This piece closes a quadcopter's front arm from below and is also its landing leg. Origin on the rotor's axis at the piece's underside; X outward, Z up; mm.

- Ground: z −34. Landing load 5.6 N on the foot, from any side.
- Arm: underside z 1.15, 11.6 wide at the pod, 9.6 at x −62, where it steps up to a neck at z 3.5. The neck leads to a hinge at (−77.8, −4.4) with a 6.95 spigot to clear.
- Pod: 18 across, with a round recess 15.8 wide up to z 4.5. A 6.1 boss fills its middle.
- Motor can 8 across, x −26 to −10, axis z 5.4, to be held up in the arm's two cradles (x −24 and −10.7). It needs air. Its 4 mm pinion reaches x −5.8.
- Screws: 1.4 × 6 from below at (−36, 0), (−58, 0), into bosses of the arm that end at z 2.35; 1.4 × 10 from above at (0, ±9.5), tips z 1.5, through ears of the pod with undersides at z 6. Below each ear the pod's wall has a notch 3.7 wide.
- Room for the leg: x −2 to 10, y ±6.
- A guard hook, 1.2 × 6, passes at the tip.
- 300,000 a year.

The leg decides the shape. A sideways 5.6 N on the foot bends its root with 5.6 × 34 = 190 N·mm. The root is 8.8 × 7.8 mm with walls of about 1.05 mm, which gives about 4 MPa, low for ABS. The leg tapers to 5.4 mm square at the sole and is cored from above, so it moulds without a thick lump.

A thin plate alone would tear round such a leg. I add a ring, 15.7 mm across and 1 mm thick, that fits the pod's recess and passes side loads into the arm. Two ribs tie leg and ring together, and the ring is notched for the pinion.

Two saddles press the motor up into its cradles. Eight vent slots under the can let air past it. Bosses at y ±9.5 rise to z 6 and take the long screws, so the same pair holds pod and undercover together. At the root a tongue steps up under the neck and stops short of the spigot. The tip has a slot of 1.6 × 7.2 mm for the guard's hook.

The model, in CadQuery:

```python
"""Front right undercover."""

import math
import cadquery as cq

WALL, SKIN, RIB, FINE_RIB = 1.0, 1.15, 1.0, 0.9  # arms; shells and covers; ribs in the shells; ribs in the arms, as thin as ABS fills
FINE_DRAFT = 0.6
SIDES = (1, -1)  # left, right
SCREW_D, SCREW_PILOT, SCREW_CLEAR, SCREW_SEAT, SCREW_BOSS = 1.4, 1.1, 1.6, 3.0, 3.4
FLOOR, REACH, OFFSET, ROOT, NECK = 34, 77.8, 4.4, -62, 3.5
INNER, INNER_R = ((-64, 4.8), (-77, 8.5)), 6
OUTER, OUTER_R = ((-67, -4.7), (-80, 1)), 8
ARM_TIP, ARM_ROOT = 5.8, 4.8  # half width
SPIGOT_D = 6.95
PIVOT_PLAY = 0.1
VENTS, VENT_Y, VENT = (-26, -21.7, -17.4, -13.1), 2.2, (2.1, 1.3)
POD_D = 18
EAR_Y = 9.5
EAR_Z = 6
POD_BORE, POD_FLOOR, LEG_RIB_Y = 15.8, 4.5, 4.1  # the undercover's spigot fits under the pod's floor, and ties its ears and its leg together
LOOP, LOOP_R = ((2.6, 8.3), (11.8, 4.7)), 1.5
LOOP_SLOT, LOOP_SLOT_R = ((8, 4.4), (10.7, 3.6)), 0.5
LEG_TOP, LEG_SOLE = ((4, 0.8), 8.8, 7.8), ((3.7, 1.3), 5.4, 5.4)  # middle, length, width
COVER_SCREW_X, COVER_SCREW_SEAT = -36, 1.2
MOTOR_D = 8
MOTOR_L = 16
MOTOR_FACE = -10
MOTOR_Z = 5.4
CRADLES, MOTOR_GRIP = ((-11.6, -9.8), (-24.4, -23.3)), 0.06  # the can is pushed into two cradles of the arm, and the undercover's saddles shut them; between them air passes down both its sides


def slope(degrees):
    return math.tan(math.radians(degrees))


def both(half):
    return [*half, *[(x, -y) for x, y in half[::-1]]]


def prism(x0, x1, y0, y1, z0, z1, draft=FINE_DRAFT):
    """A block, true to size at z0, that narrows by its draft toward z1."""
    length, width = x1 - x0, y1 - y0
    narrowing = 2 * abs(z1 - z0) * slope(draft)
    return (
        cq.Workplane("XY", origin=((x0 + x1) / 2, (y0 + y1) / 2, z0))
        .rect(length, width)
        .workplane(offset=z1 - z0)
        .rect(length - narrowing, width - narrowing)
        .loft(ruled=True)
    )


def post(at, d, z0, z1, draft=FINE_DRAFT):
    """A round boss, pin or hole, d across at z0, that narrows by its draft toward z1."""
    h = abs(z1 - z0)
    return cq.Solid.makeCone(
        d / 2, d / 2 - h * slope(draft), h, cq.Vector(at[0], at[1], z0), cq.Vector(0, 0, z1 - z0)
    )


def leg_section(at, length, width, z, inset=0):
    return (
        cq.Sketch()
        .rect(length - 2 * inset, width - 2 * inset)
        .vertices()
        .fillet(0.3 * width - inset)
        .moved(cq.Location(cq.Vector(at[0], at[1], z)))
    )


def leg_loft(first, last):
    return cq.Workplane("XY").placeSketch(first, last).loft(ruled=True)


tip = ROOT + 0.65 - NECK

# plate
loop = cq.Workplane("XY").polyline(both(LOOP)).close().extrude(SKIN).edges(">X and |Z").fillet(LOOP_R)
loop_slot = cq.Workplane("XY").polyline(both(LOOP_SLOT)).close().extrude(SKIN).edges(">X and |Z").fillet(LOOP_SLOT_R)

# The undercover's side view: a plate whose tongue rises under the neck.
undercover_side = [
    (20, 0),
    (ROOT, 0),
    (tip, NECK - 0.65),
    (tip, NECK - 0.02),
    (ROOT + 0.5 + SKIN - NECK - 0.02, NECK - 0.02),
    (ROOT + 0.5 - 0.02, SKIN - 0.02),
    (20, SKIN - 0.02),
]
cover = (
    cq.Workplane("XY")
    .polyline(both([(-5, ARM_TIP), (ROOT - NECK, ARM_ROOT - 0.05)]))
    .close()
    .extrude(8)
    .union(loop)
    .cut(loop_slot)
    .union(cq.Workplane("XY").circle((POD_D + 0.2) / 2).extrude(SKIN))
    .intersect(cq.Workplane("XZ").polyline(undercover_side).close().extrude(40, both=True))
)

# shuts the neck, and the barrel's bore on that side
arm_plan = (
    cq.Workplane("XY", origin=(0, 0, NECK))
    .polyline([(-5, ARM_TIP), *INNER, *OUTER[::-1], (-5, -ARM_TIP)])
    .close()
    .extrude(SKIN)
    .edges(cq.selectors.NearestToPointSelector((*INNER[0], NECK + SKIN / 2)))
    .fillet(INNER_R)
    .edges(cq.selectors.NearestToPointSelector((*OUTER[0], NECK + SKIN / 2)))
    .fillet(OUTER_R)
)
neck_x0, neck_x1 = 2.4 - REACH, ROOT + 1.2 - NECK
neck = (
    arm_plan.faces(">Z")
    .wires()
    .toPending()
    .offset2D(-(WALL + 0.2))
    .extrude(-SKIN, combine=False)
    .intersect(cq.Workplane("XY", origin=(neck_x0, -12, 0)).box(neck_x1 - neck_x0, 24, 9, centered=False))
    .cut(cq.Workplane("XY").center(-REACH, OFFSET).circle(SPIGOT_D / 2 + PIVOT_PLAY).extrude(9))
)
step = (
    cq.Workplane("XZ")
    .polyline([(tip, NECK - 0.3), (tip, NECK + SKIN), (ROOT + 2 - NECK, NECK + SKIN), (ROOT + 2 - NECK, NECK - 1)])
    .close()
    .extrude(3.4, both=True)
)
cover = cover.union(neck).union(step)

for x0, x1 in CRADLES:  # saddles
    cover = cover.union(prism(x0, min(x1, MOTOR_FACE - 0.5), -4.05, 4.05, WALL, MOTOR_Z - 2.2))
cover = cover.cut(
    cq.Workplane("YZ", origin=(MOTOR_FACE - MOTOR_L, 0, MOTOR_Z)).circle((MOTOR_D - MOTOR_GRIP) / 2).extrude(MOTOR_L)
)

# spigot
r, rim = (POD_BORE - PIVOT_PLAY) / 2, POD_FLOOR - 0.05
ear_rib = prism(-1.3, 1.3, r - 0.6, EAR_Y - 0.8, WALL, rim)
leg_rib = prism(-6, 6, LEG_RIB_Y - FINE_RIB / 2, LEG_RIB_Y + FINE_RIB / 2, WALL, rim)
leg_y, leg_half = LEG_TOP[0][1], (LEG_TOP[2] - 2.1) / 2
spigot = (
    cq.Workplane("XZ")
    .polyline([(r - RIB, WALL), (r + 0.03, WALL), (r, rim - 0.3), (r - 0.3, rim), (r - RIB + 0.04, rim)])
    .close()
    .revolve(360, (0, 0, 0), (0, 1, 0))
    .union(ear_rib)
    .union(ear_rib.mirror("XZ"))
    .union(leg_rib)
    .union(leg_rib.mirror("XZ"))
    .cut(prism(-9, -5, -2.4, 2.4, MOTOR_Z - 2.6, 6, -FINE_DRAFT))  # clears the pinion
    .cut(prism(3, 9, leg_y - leg_half, leg_y + leg_half, 0, 6, -FINE_DRAFT))  # lets the leg's core out
)
cover = cover.union(spigot)

# ears, with their pilot holes
for side in SIDES:
    at, floor = (0, side * EAR_Y), 0.9
    cover = (
        cover.union(cq.Workplane(obj=post(at, SCREW_BOSS, 0, EAR_Z)))
        .cut(post(at, SCREW_PILOT + (EAR_Z - floor) * slope(FINE_DRAFT), EAR_Z, floor))
        .cut(post(at, SCREW_D + 0.2, EAR_Z, EAR_Z - 0.25, 45))
    )

lip = prism(ROOT + 8, COVER_SCREW_X - 4, 2.55, 3.75, WALL, SKIN + 1.1, 3)  # lips that locate it
cover = cover.union(lip).union(lip.mirror("XZ"))

# cover screws
for at in ((COVER_SCREW_X, 0), (ROOT + 4, 0)):
    cover = (
        cover.union(cq.Workplane(obj=post(at, SCREW_SEAT + 2 * SKIN, WALL, COVER_SCREW_SEAT + SKIN)))
        .cut(post(at, SCREW_SEAT, COVER_SCREW_SEAT, 0, -FINE_DRAFT))
        .cut(
            cq.Workplane("XY", origin=(at[0], at[1], COVER_SCREW_SEAT))
            .circle(SCREW_CLEAR / 2)
            .extrude(3 - COVER_SCREW_SEAT)
        )
    )

# vents
cover = cover.cut(
    cq.Workplane("XY")
    .pushPoints([(x, side * VENT_Y) for x in VENTS for side in SIDES])
    .rect(*VENT)
    .extrude(SKIN)
    .edges("|Z")
    .fillet(0.45 * min(VENT))
)

# leg
cover = (
    cover.union(leg_loft(leg_section(*LEG_SOLE, -FLOOR + 0.6), leg_section(*LEG_TOP, 0)))
    .union(leg_loft(leg_section(*LEG_SOLE, -FLOOR + 0.6), leg_section(*LEG_SOLE, -FLOOR, 0.6)))
    .cut(leg_loft(leg_section(*LEG_SOLE, -FLOOR + 1.5, 1.05), leg_section(*LEG_TOP, SKIN, 1.05)))
)

result = cover.mirror("XZ")
```
